The link of a toggle clamp passes thrust from a sliding pin to a crank pin 40 mm away: 14 kN in motion, 60 kN standing still.

**Sliding end**
- The pin is pressed in. It is 20.5 mm on the left and 22 mm on the right of a central eye.
- That eye is 3.9 mm wide. It swings about 80° round the pin and sweeps a radius of 20.4 mm.
- Rollers of 34 mm turn on both sides, starting 5 mm from the centre plane.

**Crank end**
- A bush, 23 mm outside and 15 mm long, runs on the crank pin in a fork slot of 15.2 mm.
- The crank has a 30 mm radius and a 28 mm hub. The sliding pin moves along a line 37 mm above the hub's centre, from 56.5 mm behind it to 30.3 mm ahead.

3,000 a year.

The outline is laser cut from C45 plate and the fork milled. Both eyes are bored in one set-up, which keeps them parallel; then the link is hardened to 47 HRC and the eyes ground.

The link is 15 mm thick to fill the crank's slot. Round the sliding pin it narrows to 9.8 mm within a 17.5 mm radius, so the rollers clear it. A 4.1 mm slot takes the central eye and runs to 21 mm, just beyond the eye's sweep.

Two cheeks of 2.85 mm remain. Where they are narrowest, 60 kN gives about 480 MPa in compression, which calls for the hardening.

The ends have a 14.5 mm radius, which leaves 3 mm round the bush. Straight flanks of that width would strike the crank's hub by about 2 mm shortly before the clamp closes, so the link is waisted to 21 mm and passes with just over 1 mm.

The part in build123d (millimetres):

```python
"""Link. The forked end, for the rod pin, lies at the origin."""

from build123d import *

LEAD = 0.5  # lead-in chamfer of bores and shaft ends
LINK_L = 40
EYE_W = 3.9
PIN_PRESS = 0.04
PIN_LEAD = 0.3
SIDE_PLAY = 0.1
LINK_T, LINK_R, LINK_WAIST = 15, 14.5, 21
LINK_FORK_W, LINK_FORK_R, LINK_SLOT_W, LINK_SLOT_TO = 9.8, 17.5, EYE_W + 2 * SIDE_PLAY, 21  # narrow between the rollers, and slotted for the rod end
LINK_FLANK_R = ((LINK_L / 2) ** 2 + (LINK_WAIST / 2) ** 2 - LINK_R**2) / (2 * LINK_R - LINK_WAIST)
LINK_BUSH_D = 23  # ISO 3547, 20 x 23 x 15: 47 MPa clamping and 200 MPa holding
ROD_PIN_STEPS = (20.5, 21.5, 22)


def turned(*profile):
    """A solid of revolution about z through (diameter, z)."""
    with BuildPart() as solid:
        with BuildSketch(Plane.XZ):
            Polygon(*[(d / 2, z) for d, z in profile], align=None)
        revolve(axis=Axis.Z)
    return solid.part


def hole(*steps, lead=LEAD):
    """The room of a stepped hole (diameter, depth) below z = 0, with a chamfered mouth."""
    mouth = steps[0][0] + 2 * lead
    profile, top = [(0, 0), (mouth, 0)] if lead else [(0, 0)], lead
    for diameter, depth in steps:
        profile += [(diameter, -top), (diameter, -depth)]
        top = depth
    return turned(*profile, (0, -top))


def pin_seats(steps, width):
    """The tight holes for a stepped pin in the two cheeks of a fork."""
    return hole((steps[2] - PIN_PRESS, width / 2), (steps[0] - PIN_PRESS, width), lead=PIN_LEAD)


def link_outline():
    """Two eyes and a waist that clears the hub of the crank."""
    reach = LINK_R / (LINK_R + LINK_FLANK_R)
    x, y = LINK_L / 2 * reach, (LINK_WAIST / 2 + LINK_FLANK_R) * reach
    with BuildSketch() as shape:
        with BuildLine():
            ThreePointArc((x, y), (-LINK_R, 0), (x, -y))
            ThreePointArc((x, -y), (LINK_L / 2, -LINK_WAIST / 2), (LINK_L - x, -y))
            ThreePointArc((LINK_L - x, -y), (LINK_L + LINK_R, 0), (LINK_L - x, y))
            ThreePointArc((LINK_L - x, y), (LINK_L / 2, LINK_WAIST / 2), (x, y))
        make_face()
    return shape.sketch


with BuildPart() as link:
    extrude(link_outline(), LINK_T / 2, both=True)
    with Locations(*[(0, 0, s * (LINK_FORK_W + LINK_T) / 2) for s in (-1, 1)]):
        Cylinder(LINK_FORK_R, LINK_T, mode=Mode.SUBTRACT)
    Box(2 * LINK_SLOT_TO, 2 * LINK_FORK_R, LINK_SLOT_W, mode=Mode.SUBTRACT)
    with Locations((0, 0, LINK_FORK_W / 2)):
        add(pin_seats(ROD_PIN_STEPS, LINK_FORK_W), mode=Mode.SUBTRACT)
    with Locations((LINK_L, 0, LINK_T / 2)):
        add(hole((LINK_BUSH_D, LINK_T)), mode=Mode.SUBTRACT)

result = link.part
```
